On a gantry machine, a bundle of up to six cables and hoses, 5 to 18 mm thick, has to be guided in two places: up the flat side of a steel post, where people and forklifts pass, and along the inner side of a bridge beam, where it lies level. The post offers a flat 200 mm wide between cable glands at 1,104 mm and a cable tray at 2,444 mm above the floor; on the beam a moving carriage passes 123 mm from the beam's face. One design should serve both places, 80 a year.

A plain channel does both jobs. On the post its open side faces the steel, so the post closes it into a duct and the web shields the cables from knocks. On the beam it lies with its open side up, as a tray.

The section is 101.6 x 44.45 mm with a 3 mm wall. The five thicker lines take at most 70 mm side by side, and 95.6 mm are free inside; the thin switch cable lies on top. On the beam the outer edge stays about 22 mm clear of the carriage.

Both places take the same length, 1,000 mm. It is sawn from stock S235 channel and welded on, so there are no holes. The sawn ends are deburred, since the cables bend over them.

The part in build123d (millimetres):

```python
"""Cable duct."""

from collections import namedtuple
from build123d import *

CLEAR = {4: 4.5, 5: 5.5, 6: 6.6, 8: 9, 10: 11, 12: 13.5, 16: 17.5, 20: 22}  # ISO 273, medium
UP = (0, 0, 1)
Open = namedtuple("Open", "w h wall")  # channel or angle
CHAIN_SCREWS = [(18, -12), (18, 12)]  # for channels that hold the end of a cable chain; this duct has no such holes
TRAY = Open(127, 44.45, 3)
CROSS_TRAY = Open(101.6, 44.45, TRAY.wall)
DUCT_L = 1000
ON_BASE = (Align.CENTER, Align.CENTER, Align.MIN)
CUT = Mode.SUBTRACT


def both(size):
    return (-size / 2, size / 2)


def boss(points, along, d, length, mode=Mode.ADD):
    with Locations(*[Plane(p, z_dir=along).location for p in points]):
        Cylinder(d / 2, length, align=ON_BASE, mode=mode)


def drill(points, along, d, depth):
    boss(points, along, d, depth, CUT)


def panel(xs, ys, r=0, mode=Mode.ADD):
    with Locations((sum(xs) / 2, sum(ys) / 2)):
        if r:
            RectangleRounded(abs(xs[1] - xs[0]), abs(ys[1] - ys[0]), r, mode=mode)
        else:
            Rectangle(abs(xs[1] - xs[0]), abs(ys[1] - ys[0]), mode=mode)


def channel_section(channel, plane):
    with BuildSketch(plane) as section:
        panel(both(channel.w), (0, channel.h))
        panel(both(channel.w - 2 * channel.wall), (channel.wall, channel.h), mode=CUT)
    return section.sketch


section = CROSS_TRAY
length = DUCT_L
chain_end = None

with BuildPart() as part:
    extrude(channel_section(section, Plane.YZ), length)
    if chain_end is not None:
        drill([(chain_end + x, y, 0) for x, y in CHAIN_SCREWS], UP, CLEAR[6], section.wall)

result = part.part
```
